This is the fixed half of a small closed brushless motor. It also leads the winding's heat to the bracket. Heights run from the mounting face, angles from the lead exit.
- Bracket: four M3 screws on a 19 mm circle, first at 45°. None may reach the board.
- Bearings, 9 × 4 mm, pressed in at 0.1–4.1 and 25–29. A 4 mm shaft enters from above, pulled sideways by magnets. Its stub, with a 6 mm washer and a retaining ring, stands 1.3 out of the mounting face.
- Stator: bore 11.2, with a flat 5.34 from the axis at 0°; glued on from 12.5 to 28.25.
- Board: 1.6 thick, underside at 6.2, ring 25.4 across with a 12.4 bore that is drawn out 0.9 toward the tongue and ends there in a flat 6.3 from the axis, tongue 9.8 wide to radius 14.4. It enters 0.9 off centre, away from the lead exit.
- Soldered wire ends 0.2 under the board, radius 11.5, 4.5° either side of 60°, 180° and 300°.
- Three leads leave sideways under the tongue.
- A 29 mm shell turns above 11.2.
- Loads: 14 N sideways at 40; 150 mN m.
- Black; 10,000 a year.

Most of it is round about one axis, so I turn it from 6061-T6 bar at both ends, mill the rest and anodise it black. The aluminium carries heat from stator to bracket.

A central tube holds both bearings against shoulders in 8.99 mm seats. Between them the bore is 4.4 mm, which guides the shaft to the second bearing. Outside, a 12.2 mm foot centres the board and ends in the stator's shoulder. A relief groove above it lets the stack sit square, and a flat along the tube clocks it.

The rim's 27.4 mm bore lets the board in off centre. The notch is 10 mm wide and 8 mm high, so the tongue slides under the rim with 0.2 mm to spare. Its 2.5 mm corners leave 1 mm of metal beside the nearest threads; square ones would leave 0.24. The screw holes stop at 5.3 mm, 0.9 below the board. Three pockets 0.6 mm deep clear the solder joints.

CAD program (build123d, mm):

```python
"""Base."""

from build123d import *

BODY_D = 29
END_CHAMFER = 1.8
BASE_H = 10.8
EDGE = 0.1
LEAD_IN = 0.3
SEAT_LEAD = 0.2  # width of a bearing seat's lead-in
GLUE = 0.04  # bond line in the stack's bore
BEARING_D = 9
BEARING_W = 4
SEAT_D = BEARING_D - 0.01  # 9 N7: both outer rings are pressed onto shoulders
BEARING_SINK = 0.1  # under the mounting face, so that the host's plate never bears on the ring
SHOULDER_D, SHOULDER_L = 6.5, 0.5  # clear of the inner rings
GUIDE_D = 4.4  # leads the shaft from one bearing to the other while the magnets pull
FLOOR_H = 6.2  # the board is bonded to it all over, up to both sides of the notch; its tongue passes 0.2 under the rim
RIM_BORE = 27.4
FOOT_D = 12.2  # centres the board and carries the stack
STATOR_BORE = 11.2
TUBE_D = STATOR_BORE - 2 * GLUE
TUBE_H = 29
TUBE_FLAT = 5.3  # clocks the stack
RELIEF_W, RELIEF_D = 0.5, 10.5  # lets the stack sit on its shoulder
JOINT_POCKET_R, JOINT_POCKET_W, JOINT_POCKET_DEPTH = 11.75, 2.5, 0.6  # room under the winding's solder joints
MOUNT_THREAD, MOUNT_CIRCLE, MOUNT_HOLES = 3, 19, 4  # 4 x M3 on a 19 circle, as on model motors; the host's plate needs a hole of 7 for the stub
MOUNT_TURN = 45
MOUNT_DEPTH, MOUNT_DRILL, MOUNT_DRILL_DEPTH = 4.5, 2.5, 5.3  # blind, so that no screw can reach the board
NOTCH_W, NOTCH_H, NOTCH_R = 10, 8, 2.5
NOTCH_X = 7
STACK_Z = 12.5
PHASES = 3
PHASE_TURN = 60  # first tooth of the first phase, from the notch
START_TURN, FINISH_TURN = 4.5, 235.5  # from the first tooth
ON_FLOOR = (Align.CENTER, Align.CENTER, Align.MIN)


def polar(r, angle, z=0.0):
    return Vector(r, 0, z).rotate(Axis.Z, angle)


PHASE_TURNS = [PHASE_TURN + k * 360 / PHASES for k in range(PHASES)]
JOINT_POCKETS = [(polar(JOINT_POCKET_R, turn + START_TURN), polar(JOINT_POCKET_R, turn + 360 / PHASES + FINISH_TURN))
                 for turn in PHASE_TURNS]  # each phase starts beside the finish of the next


def base_profile():
    """Half section of the base as (radius, height), from the lower bearing's seat outward and round."""
    rim, seat, tube, shoulder, guide = BODY_D / 2, SEAT_D / 2, TUBE_D / 2, SHOULDER_D / 2, GUIDE_D / 2
    lower, upper = BEARING_SINK + BEARING_W, TUBE_H - BEARING_W
    return [
        (seat + SEAT_LEAD, 0), (rim - END_CHAMFER, 0), (rim, END_CHAMFER), (rim, BASE_H - EDGE), (rim - EDGE, BASE_H),
        (RIM_BORE / 2 + LEAD_IN, BASE_H), (RIM_BORE / 2, BASE_H - LEAD_IN), (RIM_BORE / 2, FLOOR_H),
        (FOOT_D / 2, FLOOR_H), (FOOT_D / 2, STACK_Z - SEAT_LEAD), (FOOT_D / 2 - SEAT_LEAD, STACK_Z), (RELIEF_D / 2, STACK_Z), (RELIEF_D / 2, STACK_Z + RELIEF_W),
        (tube, STACK_Z + RELIEF_W), (tube, TUBE_H - LEAD_IN), (tube - LEAD_IN, TUBE_H),
        (seat + SEAT_LEAD, TUBE_H), (seat, TUBE_H - LEAD_IN), (seat, upper), (shoulder, upper), (shoulder, upper - SHOULDER_L), (guide, upper - SHOULDER_L),
        (guide, lower + SHOULDER_L), (shoulder, lower + SHOULDER_L), (shoulder, lower), (seat, lower), (seat, LEAD_IN),
    ]


with BuildPart() as base:
    with BuildSketch(Plane.XZ):
        Polygon(*base_profile(), align=None)
    revolve(axis=Axis.Z)
    # Lead notch
    with BuildSketch():
        with Locations((NOTCH_X, 0)):
            RectangleRounded(BODY_D, NOTCH_W, NOTCH_R, align=(Align.MIN, Align.CENTER))
    extrude(amount=NOTCH_H, mode=Mode.SUBTRACT)
    # Mounting threads
    with PolarLocations(MOUNT_CIRCLE / 2, MOUNT_HOLES, MOUNT_TURN):
        Cylinder(MOUNT_THREAD / 2, MOUNT_DEPTH, align=ON_FLOOR, mode=Mode.SUBTRACT)
        Cylinder(MOUNT_DRILL / 2, MOUNT_DRILL_DEPTH, align=ON_FLOOR, mode=Mode.SUBTRACT)
    # Flat along the tube and its foot
    with BuildSketch(Plane.XY.offset(FLOOR_H)):
        with Locations((TUBE_FLAT, 0)):
            Rectangle(FOOT_D / 2 - TUBE_FLAT, FOOT_D, align=(Align.MIN, Align.CENTER))
    extrude(amount=TUBE_H, mode=Mode.SUBTRACT)
    # Pockets under the solder joints
    with BuildSketch(Plane.XY.offset(FLOOR_H)):
        for start, finish in JOINT_POCKETS:
            SlotCenterPoint((start + finish) / 2, finish, JOINT_POCKET_W)
    extrude(amount=-JOINT_POCKET_DEPTH, mode=Mode.SUBTRACT)

result = base.part
```
